In a drone's outer-rotor motor this is the fixed core: it holds the stator and both shaft bearings. Heights count up from its seat on the housing. The housing has a 36 mm recess, 2.3 mm deep, and four M4 screws from below on a 46 mm circle. The lower bearing, 28 × 8 mm, lies from −2 to 6 and takes 95 N of upward thrust; the upper one, 24 × 6 mm, lies from 24 to 30 on a wave spring 1 mm high that presses with 40 N. The stator has a 40 mm bore and lies from 9 to 27, with coils below it outside a 28 mm radius. The magnet ring, 91 mm across, turns from 5 upward, and its bell closes over the core at 32.5. A 15.6 mm spacer turns between the bearings. Three phase leads, 3.5 mm thick, pass 32.5 mm off the axis, 6.3 mm apart. The lower bearing may reach 90 °C. 800 a year.

Both bearing seats and the stator's seat must share one axis, so this is a turned part, in 6061-T6, which also leads the stator's heat down.

Aluminium grows more than the steel bearing. I bore the lower seat 0.025 mm under size: 0.025 / (28 × 12 × 10⁻⁶) = 74 K of warming, so a full-size ring stays tight to about 95 °C. The upper ring must slide on its spring, so its seat is a plain 24 mm, and a groove there takes an O-ring that keeps the ring from creeping round.

The lower seat has such a groove too. A 28 mm ring may be 0.009 mm under size; even in a bore of exact size that leaves 0.016 mm, or 48 K, so it comes loose at about 68 °C, 22 K short of the 90 °C it may reach, and without the O-ring it could then creep. The groove is 30.4 mm across, from 0 to 2, and takes a 28 × 1.5 mm O-ring.

The stator is bonded on a 39.94 mm post and rests on a 54 mm shoulder, inside the coils. The shoulder and flange together give the M4 screws their thread. The flange is 2 mm thick and 91 mm across, and stays 3 mm below the magnet ring. The spigot only centres the base; it ends 0.3 mm above the recess's floor.

The part in FreeCAD (millimetres):

```python
"""Stator base. The lower bearing is pressed in from below and takes the thrust; the upper one goes in from above, onto its spring.
z = 0 lies 9 mm below the seat on the housing, which is at POD_TOP."""

import math
import FreeCAD as App
import Part
from FreeCAD import Vector

LEAD_IN = 0.5
RUNNING = 0.04
BOND = 0.06
POD_TOP = 9
PHASE_PITCH = 6.3
MOTOR_SCREW_R = 23
PHASE_X = -32.5
PHASE_D = 4.5
BASE_Z, BASE_T, SPIGOT_D, SHOULDER_D, POST_TOP = 7, 2, 36, 54, 39.5
STATOR_BORE = 40
STATOR_Z = 18
STATOR_H = 18
BELL_D = 91
LOWER_BEARING, UPPER_BEARING = (28, 8, 17.1), (24, 6, 15.8)  # 6001 and 6901: outside, width, inner ring
UPPER_BEARING_Z, POST_BORE, POST_LIP_D, POST_LIP_T = 33, 25, 19, 1.5
BEARING_FIT = 0.025  # the middle of P7: a full-size lower ring stays tight to 95 C; the bearings have C3 play
PRELOAD_SPRING = (23.5, 18.5, 1)  # under the upper ring, which slides in its seat: outside, bore, height as fitted
CREEP_GROOVE = (26.4, 2)
CREEP_Z = 35
LOWER_CREEP_GROOVE = (30.4, 2)  # for an O-ring 28 x 1.5: a lower ring 0.009 under size comes loose at 68 C
LOWER_CREEP_Z = 10


def polar(radius, angle):
    return radius * math.cos(math.radians(angle)), radius * math.sin(math.radians(angle))


def half_section(*corners):
    """Corners as (radius, height)."""
    points = [Vector(r, 0, z) for r, z in corners]
    return Part.Face(Part.makePolygon(points + points[:1]))


MOTOR_SCREWS = [polar(MOTOR_SCREW_R, angle) for angle in (45, 135, 225, 315)]
PHASE_LANES = (-PHASE_PITCH, 0, PHASE_PITCH)
PHASE_HOLES = [(PHASE_X, y) for y in PHASE_LANES]

lower, upper = (LOWER_BEARING[0] - BEARING_FIT) / 2, UPPER_BEARING[0] / 2
seat, spigot, flange = (STATOR_BORE - BOND) / 2, (SPIGOT_D - RUNNING) / 2, POD_TOP + BASE_T
lower_top, lip, stack_top = BASE_Z + LOWER_BEARING[1], UPPER_BEARING_Z - PRELOAD_SPRING[2], STATOR_Z + STATOR_H
base = half_section((lower + LEAD_IN, BASE_Z), (spigot - LEAD_IN, BASE_Z), (spigot, BASE_Z + LEAD_IN), (spigot, POD_TOP), (BELL_D / 2, POD_TOP), (BELL_D / 2, flange), (SHOULDER_D / 2, flange),
                    (SHOULDER_D / 2, STATOR_Z), (seat, STATOR_Z), (seat, stack_top - 1), (seat - 1, stack_top), (upper + 3, stack_top), (upper + 3, POST_TOP), (upper + LEAD_IN, POST_TOP),
                    (upper, POST_TOP - LEAD_IN), (upper, lip), (POST_LIP_D / 2, lip), (POST_LIP_D / 2, lip - POST_LIP_T), (POST_BORE / 2, lip - POST_LIP_T), (POST_BORE / 2, lower_top),
                    (lower, lower_top), (lower, BASE_Z + LEAD_IN)).revolve(Vector(0, 0, 0), Vector(0, 0, 1), 360)

cutters = [
    Part.makeCylinder(CREEP_GROOVE[0] / 2, CREEP_GROOVE[1], Vector(0, 0, CREEP_Z - CREEP_GROOVE[1] / 2)),
    Part.makeCylinder(LOWER_CREEP_GROOVE[0] / 2, LOWER_CREEP_GROOVE[1], Vector(0, 0, LOWER_CREEP_Z - LOWER_CREEP_GROOVE[1] / 2)),
]
for x, y in MOTOR_SCREWS:
    cutters.append(Part.makeCylinder(4 / 2, POST_TOP - BASE_Z, Vector(x, y, BASE_Z)))
for x, y in PHASE_HOLES:
    cutters.append(Part.makeCylinder(PHASE_D / 2, POST_TOP - BASE_Z, Vector(x, y, BASE_Z)))
for cutter in cutters:
    base = base.cut(cutter)

result = base
Part.show(result)
```
